This is the long side of a wooden desk abacus, used at top and bottom (4,000 a year), and it must take 100 N anywhere on its outer face. Measured from mid-length, the front edge and the outer face, it meets two end pieces with outer faces at ±143 mm, 6.5 mm thick, mitred at 45°, 33 mm deep, rounded 4 mm in front, each with a 4.1 mm through notch centred 14.5 mm back; and 13 rods of 3 mm at 20.9 mm pitch, 4.5 mm back, ending 2.5 mm above the outer face. A glued 3 mm panel lies 24 to 27 mm back with its edge 4 mm above the outer face, and a central strut sends a 21 × 5 mm tenon with 1.2 mm corners right through, centred 21.5 mm back, its shoulder 6.5 mm above the outer face.

The ends' mitres and the strut's shoulder set a 6.5 mm thickness. Cherry with its grain lengthwise suits the bending: 100 N midway between strut and end gives 100 × 126 / 4 = 3,150 N·mm, or about 20 MPa if only 22 mm of the depth counts as sound.

The strip is planed, then routed and drilled from the inner face, so rod holes, groove and slot share one zero. The holes are 3.1 mm across and 4.5 mm deep. That leaves 0.5 mm beyond each rod tip and 2 mm of wood under the hole. Countersinks of 4.4 mm guide 13 tips in together.

The groove is 3.2 mm wide and 3 mm deep, and the slot is 21.1 × 5.1 mm; both leave room for glue. At each end the mitre is cut from both sides of a 4 mm finger, which fills the notch and adds long-grain glue area. The front is rounded to 4 mm to run on into the ends.

The model, in CadQuery:

```python
"""Rail."""

from math import sqrt
import cadquery as cq

LENGTH, DEPTH = 286, 33
WALL = 6.5
CROWN_R = 4  # rounded front edge
EDGE_R = 1.5  # outer corners, and the rear edges
FINGER_W, FINGER_Y = 4, 14.5  # each mitre is locked by a finger of the rail, which runs through the end
CORNER_R = 1.2  # corners of tenons and mortises
GLUE = 0.1  # whole play of a finger or tenon, a push fit; shoulders and mitres close
RODS, PITCH = 13, 20.9
ROD_Y = 4.5
RAIL_HOLE_D, RAIL_HOLE_DEPTH, LEAD_IN_D = 3.1, 4.5, 4.4  # blind, countersunk holes take their ends
ROD_XS = [(i - RODS // 2) * PITCH for i in range(RODS)]
BACK_Y = 24  # the back's ends are covered, and leave no seam on the sides
GROOVE_W, GROOVE_DEPTH = 3.2, 3
BATTEN_W, BATTEN_TENON_T = 21, 5  # a tenon runs through each rail
SLOT_W, SLOT_T, SLOT_Y = BATTEN_W + GLUE, BATTEN_TENON_T + GLUE, BACK_Y - BATTEN_TENON_T / 2
FROM_FRONT = (True, False, False)


def grooved_board(length):
    """A side of the frame along x, outer face on z = 0, before its joints are cut."""
    crown_y = CROWN_R - sqrt(CROWN_R**2 - (WALL / 2) ** 2)
    board = (
        cq.Workplane("YZ")
        .moveTo(crown_y, 0)
        .lineTo(DEPTH - EDGE_R, 0)
        .tangentArcPoint((DEPTH, EDGE_R), relative=False)
        .lineTo(DEPTH, WALL - EDGE_R)
        .tangentArcPoint((DEPTH - EDGE_R, WALL), relative=False)
        .lineTo(crown_y, WALL)
        .threePointArc((0, WALL / 2), (crown_y, 0))
        .close()
        .extrude(length / 2, both=True)
    )
    side = (
        cq.Workplane("XY")
        .box(length, 2 * DEPTH, WALL, centered=(True, True, False))
        .faces("<Z")
        .edges("|Y")
        .fillet(EDGE_R)
    )
    groove = cq.Workplane("XY", origin=(0, BACK_Y, WALL - GROOVE_DEPTH)).box(
        length, GROOVE_W, GROOVE_DEPTH, centered=FROM_FRONT
    )
    return board.intersect(side).cut(groove)


def mitre_waste(length, y):
    """The two corners that the mitres take off a board, as a section at depth y."""
    waste = cq.Workplane("XZ", origin=(0, y, 0))
    for end in -1, 1:
        waste = waste.polyline(
            [(end * length / 2, 0), (end * length / 2, WALL), (end * (length / 2 - WALL), WALL)]
        ).close()
    return waste


rail = grooved_board(LENGTH)
for side in -1, 1:
    rail = rail.cut(mitre_waste(LENGTH, FINGER_Y + side * FINGER_W / 2).extrude(-side * DEPTH))

rail = (
    rail.copyWorkplane(cq.Workplane("XY", origin=(0, 0, WALL)))
    .pushPoints([(x, ROD_Y) for x in ROD_XS])
    .cskHole(RAIL_HOLE_D, LEAD_IN_D, 90, RAIL_HOLE_DEPTH)
)

slot = (
    cq.Workplane("XY", origin=(0, SLOT_Y, 0))
    .rect(SLOT_W, SLOT_T)
    .extrude(WALL)
    .edges("|Z")
    .fillet(CORNER_R)
)

result = rail.cut(slot)
```
